Rotor shaft for a servo motor, 5,000 rpm, 4,000 a year. z runs rearward from the gearbox's mounting face.

What it carries:
- pinion shank, 16.03 mm, pressed in from z = -24.5 to 8.5; its M5 screw ends at 18.5
- ball bearing, 30 mm bore, -8 to 8, with a 1.5 mm snap ring in front
- balance ring, 32.96 mm bore, 25 to 31
- rotor sheets, 32.08 mm bore, 31 to 111.5, with a key 5.9 mm wide reaching in to radius 14
- balance ring, 31.96 mm bore, to 117.5
- brake hub, 25 mm bore, 127.5 to 143.5, with an 8 x 12 mm key and a circlip
- ball bearing, 17 mm bore, 181 to 193
- resolver rotor, 12.7 mm bore, 198.5 to 210, then an M10 x 1 nut to 215

The pinion brings 22 N m and a side load of 2,400 N at z = -43.25. It must run true to the bearings.

A 38 mm collar parts the front bearing from the rotor's core. Bearing and pinion go on from the front. Everything behind the collar comes from the rear over falling diameters: 33.03, 32.03, 25.01, 17.01 and 12.68 mm.

The material is 42CrMo4, turned from tempered bar, so no hardening bends it afterwards. The bearing seats and the pinion's 16 mm socket are ground in one holding, which makes the pinion run true. Relief grooves give the wheel room at the ground shoulders.

The nose is the weak place, 24 mm outside and 16 mm inside. At z = -11.5 the side load bends it with 2,400 × 31.75 = 76 N m, or 70 MPa. The press fit adds about 260 MPa of hoop tension at the bore, which tempered steel stands.

The keyway for the sheets is open toward the rear, so they slide on with their keys engaged. The brake hub has its own closed keyseat, 4 mm deep.

The part in FreeCAD (millimetres):

```python
"""Shaft. z is the station along the motor."""

from math import hypot, radians, tan
import FreeCAD as App
import Part
from FreeCAD import Vector

LEAD_IN = 0.5
FRONT_BORE = 30
FRONT_W = 16
FRONT_BEARING_X = -8
REAR_BORE = 17
REAR_W = 12
REAR_BEARING_X = 181
K5 = 0.01  # oversize of the journals
SNAP_GROOVE_D, SNAP_GROOVE_W = 28.6, 1.6  # DIN 471
STACK_X = 31
CORE_BORE = 32
CORE_KEY_W, CORE_KEY_H = 6, 2
BALANCE_T = 6
PRESS = 0.03
CORE_SEAT_D = CORE_BORE + PRESS
RING_SEAT_D = CORE_SEAT_D + 1  # the front ring passes the core's seat freely
PINION_X = -57
PINION_L = 27.5
NECK_L = 4
SHANK_OUT = 1
SHANK_D, SHANK_L = 16, 33  # one ground seat, pressed to the socket's floor; it carries 150 N m
PINION_SCREW_D = 5
NOSE_X = PINION_X + PINION_L + NECK_L + SHANK_OUT
HUB_BORE = 25
HUB_L = 16
HUB_X = 127.5
KEY_W = 8
KEY_L = 12
KEYSEAT_DEPTH = 4
CLIP_GROOVE_D = 23.9
CLIP_GROOVE_W = 1.3
RESOLVER_X = 197.5
RESOLVER_BORE = 12.7
RESOLVER_ROTOR_L = 11.5
RESOLVER_ROTOR_X = RESOLVER_X + 1
COLLAR_D, COLLAR_L = 27, 5
NOSE_D, JOURNAL_X = 24, -11.5
JOURNAL_D = FRONT_BORE  # the pinion's shank then widens it by 0.014, to m5
SHOULDER_D = 38
WAIST_D, WAIST_X, TAIL_D = 22, 149, 15  # before and behind the rear bearing
NUT_D = 10
SHAFT_END_X = 215
RELIEF_W, RELIEF_DEPTH = 2, 0.3  # at each ground shoulder
SHAFT_THREAD_L = 45  # from the nose
CENTRE_L = 2.6  # 60 degree centre hole in the rear end


def chamfered(outline):
    """The outline with each chamfered corner replaced by its two ends."""
    points = []
    for k, (d, z, *size) in enumerate(outline):
        if not size:
            points.append((d, z))
            continue
        for other in (outline[k - 1], outline[(k + 1) % len(outline)]):
            part = size[0] / hypot((other[0] - d) / 2, other[1] - z)
            points.append((d + (other[0] - d) * part, z + (other[1] - z) * part))
    return points


def half_section(outline):
    points = [Vector(d / 2, 0, z) for d, z in chamfered(outline)]
    return Part.Face(Part.makePolygon(points + points[:1]))


def shoulder(small, large, z, way):
    """A ground shoulder with its relief groove; way is 1 if the seat lies toward the rear."""
    groove = small - 2 * RELIEF_DEPTH
    return [(large, z, LEAD_IN), (groove, z), (groove, z + way * RELIEF_W), (small, z + way * RELIEF_W)][::way]


def slot(x, start, end, width, height):
    """A round-ended slot along z, from x outward; start and end are the centres of its ends."""
    r = width / 2
    a, b = Vector(x, -r, start), Vector(x, r, start)
    c, d = Vector(x, r, end), Vector(x, -r, end)
    wire = Part.Wire([
        Part.Arc(a, Vector(x, 0, start - r), b).toShape(),
        Part.LineSegment(b, c).toShape(),
        Part.Arc(c, Vector(x, 0, end + r), d).toShape(),
        Part.LineSegment(d, a).toShape(),
    ])
    return Part.Face(wire).extrude(Vector(height, 0, 0))


BALANCE_X = STACK_X - BALANCE_T
THREAD_X = RESOLVER_ROTOR_X + RESOLVER_ROTOR_L - 1.5
SNAP_GROOVE_X = FRONT_BEARING_X - SNAP_GROOVE_W
CORE_RELIEF_X = STACK_X - CLIP_GROOVE_W
SOCKET_X = NOSE_X + SHANK_L
SHAFT_NOSE = [(COLLAR_D, NOSE_X, 0.8), (COLLAR_D, NOSE_X + COLLAR_L, LEAD_IN), (NOSE_D, NOSE_X + COLLAR_L), (NOSE_D, JOURNAL_X), (JOURNAL_D, JOURNAL_X, LEAD_IN),
              (JOURNAL_D, SNAP_GROOVE_X), (SNAP_GROOVE_D, SNAP_GROOVE_X), (SNAP_GROOVE_D, FRONT_BEARING_X), (JOURNAL_D, FRONT_BEARING_X),
              *shoulder(JOURNAL_D, SHOULDER_D, FRONT_BEARING_X + FRONT_W, -1)]
SHAFT_TAIL = [(SHOULDER_D, BALANCE_X, LEAD_IN), (RING_SEAT_D, BALANCE_X), (RING_SEAT_D, CORE_RELIEF_X, 0.4), (CORE_SEAT_D - 2 * RELIEF_DEPTH, CORE_RELIEF_X),
              (CORE_SEAT_D - 2 * RELIEF_DEPTH, STACK_X), (CORE_SEAT_D, STACK_X), (CORE_SEAT_D, HUB_X, LEAD_IN), (HUB_BORE + K5, HUB_X),
              (HUB_BORE + K5, HUB_X + HUB_L), (CLIP_GROOVE_D, HUB_X + HUB_L), (CLIP_GROOVE_D, HUB_X + HUB_L + CLIP_GROOVE_W), (HUB_BORE - 0.1, HUB_X + HUB_L + CLIP_GROOVE_W),
              (HUB_BORE - 0.1, WAIST_X), (WAIST_D, WAIST_X + 4), *shoulder(REAR_BORE + K5, WAIST_D, REAR_BEARING_X, 1),
              (REAR_BORE + K5, REAR_BEARING_X + REAR_W + 1, LEAD_IN), (TAIL_D, REAR_BEARING_X + REAR_W + 1),
              (TAIL_D, RESOLVER_ROTOR_X, 0.3), (RESOLVER_BORE - 0.02, RESOLVER_ROTOR_X), (RESOLVER_BORE - 0.02, THREAD_X - 1.5, 0.3),
              (NUT_D - 1.5, THREAD_X - 1.5), (NUT_D - 1.5, THREAD_X), (NUT_D, THREAD_X), (NUT_D, SHAFT_END_X, 0.6)]
SHAFT_SOCKET = [(PINION_SCREW_D, NOSE_X + SHAFT_THREAD_L), (PINION_SCREW_D, SOCKET_X), (SHANK_D + 2 * RELIEF_DEPTH, SOCKET_X),
                (SHANK_D + 2 * RELIEF_DEPTH, SOCKET_X - RELIEF_W), (SHANK_D, SOCKET_X - RELIEF_W), (SHANK_D, NOSE_X, LEAD_IN)]
KEY_X = HUB_X + HUB_L / 2
CORE_KEYWAY_X = STACK_X - CORE_KEY_W / 2

section = half_section([*SHAFT_NOSE, *SHAFT_TAIL, (2 * CENTRE_L * tan(radians(30)), SHAFT_END_X), (0, SHAFT_END_X - CENTRE_L),
                        (0, NOSE_X + SHAFT_THREAD_L), *SHAFT_SOCKET])
shaft = section.revolve(Vector(0, 0, 0), Vector(0, 0, 1), 360)
# keyway for the rotor sheets, open toward the rear
shaft = shaft.cut(slot(CORE_BORE / 2 - CORE_KEY_H - 0.2, CORE_KEYWAY_X, HUB_X, CORE_KEY_W, CORE_BORE))
# keyseat for the brake hub
key_reach = (KEY_L - KEY_W) / 2
shaft = shaft.cut(slot(HUB_BORE / 2 - KEYSEAT_DEPTH, KEY_X - key_reach, KEY_X + key_reach, KEY_W, HUB_BORE))

result = shaft.removeSplitter()
Part.show(result)
```
